On the side of a welding robot's elbow is a wiring room with plugs that a fitter must reach. It needs a lid that survives spatter, dust and being leaned on.

Coordinates (forward, up) start at the upper rear screw, on the casing's milled face. The M4 threads are at (0, 0), (64, 0), (58, −187) and (−3.5, −89). The face's corners are near (−12, 13), (−12, −163), (37, −198), (69, −198) and (77, 13). The opening to shut spans (5, −11), (7, −129), (63, −140) and (63, −11).

Plugs and cable slack need 45 mm of depth. Two looms leave square through the sloping lower rear side at (10, −177), in a rubber seal 48 wide and 32 high that stands on the face. A gasket, 0.85 mm thick when squeezed, goes underneath. We need 1,200 a year.

Spatter would melt a plastic lid, and at this volume a deep-drawing tool for sheet would cost more than a pattern. So the cover is sand cast in A356, milled on its rim and painted.

It is a dish with 4 mm walls, 1.5° of draft and a 12 mm radius round the top edge. On its gasket it stands 56 mm high and leaves 52 mm inside for plugs and slack. The rim follows the casing's face, flush with its edge at the rear, where the casing's back is milled, and just over 1 mm inside it elsewhere. A rough casting can overhang at the rear, and slightly elsewhere once it uses up that 1 mm, which shows but leaves most of the gasket's 4 mm width on the face.

The screw bosses flare into the nearest wall, which lets metal reach them in the mould and stiffens the rim. Their heads sit 26 mm down in wells, so M4 × 40 screws do instead of ones over 60 mm long.

A notch 48 wide and 32 high in the sloping side fits over the loom seal, so the cover lifts off without unthreading a cable.

The part in FreeCAD (millimetres):

```python
"""Elbow cover. X points forward, Z up and -Y out of the casing.

The casing's milled face is at y = -90, and the brief's origin, the upper rear screw, is at x = 42, z = 59.
"""

import math
import FreeCAD as App
import Part
from FreeCAD import Vector

Y = Vector(0, 1, 0)
CENTRE = (0, 0)
DRAFT = 1.5
GASKET_GAP = 0.85
CLEAR = {3: 3.4, 4: 4.5, 5: 5.5, 6: 6.6, 8: 9, 10: 11}
SINK = {3: 6.5, 4: 8, 5: 10, 6: 11, 8: 15, 10: 18}


def polar(centre, r, angle):
    return centre[0] + r * math.cos(math.radians(angle)), centre[1] + r * math.sin(math.radians(angle))


def bearing_to(start, end):
    return math.degrees(math.atan2(end[1] - start[1], end[0] - start[0]))


def swung(outline, angle):
    return [(*polar(CENTRE, math.hypot(u, v), math.degrees(math.atan2(v, u)) + angle), r) for u, v, r in outline]


CHEEK_Y, CHEEK_COVER_H = -90, 56
CHEEK_COVER = [(30, 71, 20), (30, -104, 16), (79, -138, 16), (110, -138, 16), (118, 71, 20)]
CHEEK_SCREWS = [(42, 59), (106, 59), (100, -128), (38.5, -30)]
CHEEK_CLAMP, CHEEK_CLAMP_ANGLE = (67, -97), 55
CHEEK_NOTCH, NOTCH_W, NOTCH_H = polar(CHEEK_CLAMP, -26, CHEEK_CLAMP_ANGLE), 48, 32


def corners(outline, level, inset=0.0, least=3):
    """Start, middle and end of each corner of a convex, anticlockwise outline of (x, z, radius), moved inward by inset."""
    points, out = [Vector(u, level, v) for u, v, _ in outline], []
    for k, p in enumerate(points):
        a = (p - points[k - 1]).normalize()
        b = (points[(k + 1) % len(points)] - p).normalize()
        half = a.getAngle(b) / 2
        middle = (b - a).normalize()
        r = max(outline[k][2] - inset, least) if inset else outline[k][2]
        p = p + middle * (inset / math.cos(half))
        leg = r * math.tan(half)
        out.append((p - a * leg, p + middle * (r * (1 / math.cos(half) - 1)), p + b * leg))
    return out


def rim(outline, level=0.0, inset=0.0):
    """An outline of lines and arcs as a wire."""
    arcs, edges = corners(outline, level, inset), []
    for arc, following in zip(arcs, arcs[1:] + arcs[:1]):
        edges.append(Part.Arc(*arc).toShape())
        edges.append(Part.LineSegment(arc[2], following[0]).toShape())
    return Part.Wire(edges)


def taper(length, draft=DRAFT):
    return abs(length) * math.tan(math.radians(draft))


def slab(outline, low, high, parting, edge=0.0, inset=0.0, draft=DRAFT):
    """An outline drawn from the parting to low and high with draft, its free edges rounded."""
    part = Part.makeLoft([rim(outline, v, inset + taper(v - parting, draft)) for v in (low, high)], True, True)
    if edge:
        free = low if parting == high else high
        part = part.makeFillet(edge, [e for e in part.Edges if all(abs(p.Point.y - free) < 1e-4 for p in e.Vertexes)])
    return part


def rod(d, start, end, centre):
    return Part.makeCylinder(d / 2, abs(end - start), Vector(centre[0], min(start, end), centre[1]), Y)


def lug(centre, outline, r=6):
    """The outline of a screw boss that flares into the nearest wall."""
    wall = rim(outline).distToShape(Part.Vertex(centre[0], 0, centre[1]))[1][0][0]
    return [(centre[0] + u, centre[1] + v, corner) for u, v, corner in swung([(-r, -0.7 * r, 0.9 * r), (18, -15, 3), (18, 15, 3), (-r, 0.7 * r, 0.9 * r)], bearing_to(centre, (wall.x, wall.z)))]


COVER_WALL, COVER_STOCK = 4, 2
COVER_EDGE, COVER_GRIP = 12, 30

# The height and grip count from the face that the gasket lies on
level = CHEEK_Y - GASKET_GAP
lip = level + COVER_STOCK
top = CHEEK_Y - CHEEK_COVER_H
roof = top + COVER_WALL
seat = CHEEK_Y - COVER_GRIP

blank = slab(CHEEK_COVER, top, lip, lip, COVER_EDGE)

core = slab(CHEEK_COVER, roof, lip, lip, COVER_EDGE - COVER_WALL, COVER_WALL)
for p in CHEEK_SCREWS:
    core = core.cut(slab(lug(p, CHEEK_COVER), roof, lip, roof, draft=1))

part = blank.cut(core)

# rim
us, vs, _ = zip(*CHEEK_COVER)
part = part.cut(Part.makeBox(max(us) - min(us) + 20, COVER_STOCK + 1, max(vs) - min(vs) + 20, Vector(min(us) - 10, level, min(vs) - 10)))

# loom notch
part = part.cut(rod(NOTCH_W, CHEEK_Y, CHEEK_Y - NOTCH_H, CHEEK_NOTCH))

# screw holes and counterbores
for p in CHEEK_SCREWS:
    part = part.cut(rod(CLEAR[4], top - 1, level + 1, p))
    part = part.cut(rod(SINK[4], top - 1, seat, p))

result = part.removeSplitter()
Part.show(result)
```
